- Closes the open belt room in one side of a robot's forearm; removed to tension the belt.
- Datum: x along the arm from the elbow, z up from the roll axis.
- The casting's rim runs through (259, 8), (259, 83), (277, 104), (425, 105) and (648, 48), round the wrist at (651, 0) with 57 mm radius, and back by (438, 6).
- Nine M4 threads: (269, 18), (283, 94), (366, 96), (480, 81), (545, 64), (325, 16), (400, 16), (603, −31), (611, 48). Their bosses are level with the rim.
- Pulley screws turn inside, up to 5 mm beyond the rim.
- A 3 mm foam gasket lies on the rim, to be pressed to 2 mm.
- It may stand out 20 mm at most, with nothing to catch on clamps.
- Spatter, dust, knocks; IP54.
- 400 a year.

The rim is 450 mm long and needs an even squeeze, while the screws need solid stops, or they would crush the foam. A thermoformed shell has no bosses for that, so I accept a mould. PC-ABS is tough enough for knocks.

The cover is 18 mm deep with a wall of about 2.5 mm. That leaves 15.5 mm inside, 10.5 mm clear of the turning screws. The nine bosses reach the casting, and the rim stops 2 mm short of it, which sets the foam's squeeze near the screws. The bosses are plastic, so the screws get 0.5 N m: about 620 N, or 11 MPa on a boss's 55 mm² and 25 MPa under the head. The 3 N m usual for an M4 would put 150 MPa there and crush the plastic.

The wrist end sets the depth. Its last 100 mm have no screw, and there 270 mm of foam, pressed 2.4 mm wide, push back with about 0.05 MPa, or 33 N, some 60 mm beyond the last screws. In a cover 10 mm deep the section would have 610 mm⁴ and PC-ABS has 2,300 MPa, so that force would lift the end by 3.4 mm, while the foam is squeezed by only 1 mm. At 18 mm the section has 4,600 mm⁴, and the lift falls to 0.45 mm. That would still cost the tip almost half its squeeze, so the rim also reaches 0.45 mm nearer the casting at the tip, running out to nothing at the last screws. Then the foam is pressed to about 2 mm there too.

A part this long varies in shrinkage, so the screw holes are 4.8 mm, the coarse size for M4. Shrinkage that is 0.1% off puts the end screws, 343 mm apart, out by 0.34 mm, and the holes give 0.4 mm each way. Countersunk heads would lose that play, because a cone centres its screw: they would bear on one flank and stand proud. So the screws are M4 x 20 with button heads, sunk in flat counterbores 8.4 mm wide and 4.4 mm deep, where they can shift as far as in the holes and no head catches. They reach 6.4 mm into the casting's threads. The bosses widen to 11 mm toward the face, which leaves 1.3 mm of wall round a counterbore. Outer edges slope in toward the face, which sheds clamps and gives draft.

A small pip inside, near the middle, takes the gate, so its mark doesn't show and touches nothing.

CAD program (CadQuery, mm):

```python
"""Far cover. The casting's rim lies at y = 90, and the cover stands out from it toward +y."""

import math
import cadquery as cq

FOREARM = 651  # elbow's axis to the wrist centre, along the roll axis
FOAM_SQUEEZED = 2


def inset(points, by):
    """The same corners, moved inward."""
    n = len(points)
    side = math.copysign(1, sum(points[k - 1][0] * points[k][1] - points[k][0] * points[k - 1][1] for k in range(n)))
    moved = []
    for k, p in enumerate(points):
        here = cq.Vector(*p[:2])
        before = (here - cq.Vector(*points[k - 1][:2])).normalized()
        after = (cq.Vector(*points[(k + 1) % n][:2]) - here).normalized()
        shift = cq.Vector(-before.y - after.y, before.x + after.x) * (side * by / (1 + before.dot(after)))
        convex = math.copysign(1, before.cross(after).z * side)
        moved.append((p[0] + shift.x, p[1] + shift.y, max(p[2] - by * convex, 2) if len(p) > 2 and p[2] else 0))
    return moved


def spun(profile, at):
    """The solid of a profile (radius, level) about a line along y, through at = (x, z)."""
    return cq.Workplane("XY").polyline(profile).close().revolve(360, (0, 0), (0, 1)).translate((at[0], 0, at[1]))


WRIST = (FOREARM, 0)
TIP_R = 57
ARM_FAR = 90
ARM_SIDE = [(259, 8, 6), (259, 83, 10), (277, 104, 14), (425, 105, 300), (FOREARM - 3, 48), (FOREARM - 9, -50), (438, 6, 200)]
SIDE_COVER, SIDE_WALL = 18, 2.5
TIP_DROP = 0.45  # the rim reaches so much nearer the casting at the wrist end, which the foam lifts
SIDE_BORE = 4.8  # ISO 273 coarse for M4: takes up the scatter of the cover's shrinkage
HEAD_BORE = (8.4, 4.4)  # flat counterbore, in which an M4 button head can shift as far: width, depth
SIDE_SPOTS = [(269, 18), (283, 94), (366, 96), (480, 81), (545, 64), (325, 16), (400, 16), (FOREARM - 48, -31), (FOREARM - 40, 48)]
SIDE_GATE = (470, 42)  # a pip in the middle of a cover's inside takes the gate, where nothing comes near its vestige


def tip_meet(a, b, r):
    """Where the line from a toward b enters the circle of radius r about the wrist."""
    a, b = cq.Vector(*a[:2]), cq.Vector(*b[:2])
    along, to_wrist = (b - a).normalized(), cq.Vector(*WRIST) - a
    reach = to_wrist.dot(along)
    p = a + along * (reach - math.sqrt(r**2 - to_wrist.dot(to_wrist) + reach**2))
    return (p.x, p.y)


def arm_outline(by):
    """The outline that the forearm, its covers and their gaskets share."""
    corners = inset(ARM_SIDE, by)
    r = TIP_R - by
    top = tip_meet(corners[3], corners[4], r)
    bottom = tip_meet(corners[6], corners[5], r)
    wire = (
        cq.Workplane("XY")
        .polyline([p[:2] for p in corners[:4]] + [top])
        .threePointArc((FOREARM + r, 0), bottom)
        .lineTo(*corners[6][:2])
        .close()
        .val()
    )
    face = cq.Face.makeFromWires(wire)
    for x, y, radius in corners[:4] + [corners[6], (*top, 25 + by), (*bottom, 25 + by)]:
        corner = min(face.Vertices(), key=lambda v: (v.Center() - cq.Vector(x, y)).Length)
        face = face.fillet2D(radius, [corner])
    return face.outerWire()


def arm_slab(*levels):
    """A body through that outline, given as (y, inset)."""
    wires = [arm_outline(by).moved(cq.Plane.named("XZ", (0, y, 0)).location) for y, by in levels]
    return cq.Workplane(obj=cq.Solid.makeLoft(wires, True))


rim = ARM_FAR
face = rim + SIDE_COVER
floor = face - SIDE_WALL
under = rim + FOAM_SQUEEZED  # the bosses stand proud by the squeezed gasket
start, tip = ARM_SIDE[0][0], FOREARM + TIP_R

# The outside of a forearm cover, with its counterbored, drafted screw holes.
cover = arm_slab((rim, 0.5), (face - 4, 1), (face - 1, 2.5), (face, 5))
wide, seat, r = HEAD_BORE[0] / 2, face - HEAD_BORE[1], SIDE_BORE / 2
for at in SIDE_SPOTS:
    cover = cover.cut(spun([(0, face), (wide + 0.1, face), (wide, seat), (r + 0.15, seat), (r, rim), (0, rim)], at))

below = [(start, rim - 1), (tip, rim - 1), (tip, under - TIP_DROP), (SIDE_SPOTS[-1][0], under), (start, under)]  # the room under the cover's rim
hollow = arm_slab((rim - 1, SIDE_WALL + 0.3), (floor - 1.5, SIDE_WALL + 1), (floor, SIDE_WALL + 2.5))
hollow = hollow.union(cq.Workplane("XY", origin=(0, 0, -100)).polyline(below).close().extrude(250))
for at in SIDE_SPOTS:
    hollow = hollow.cut(spun([(0, rim - 1), (4.8, rim - 1), (5.6, floor + 1), (0, floor + 1)], at))

pip = spun([(0, floor - 7.5), (3 / 2, floor - 7.5), (3.6 / 2, floor), (0, floor)], SIDE_GATE)

result = cover.cut(hollow).union(pip)
```
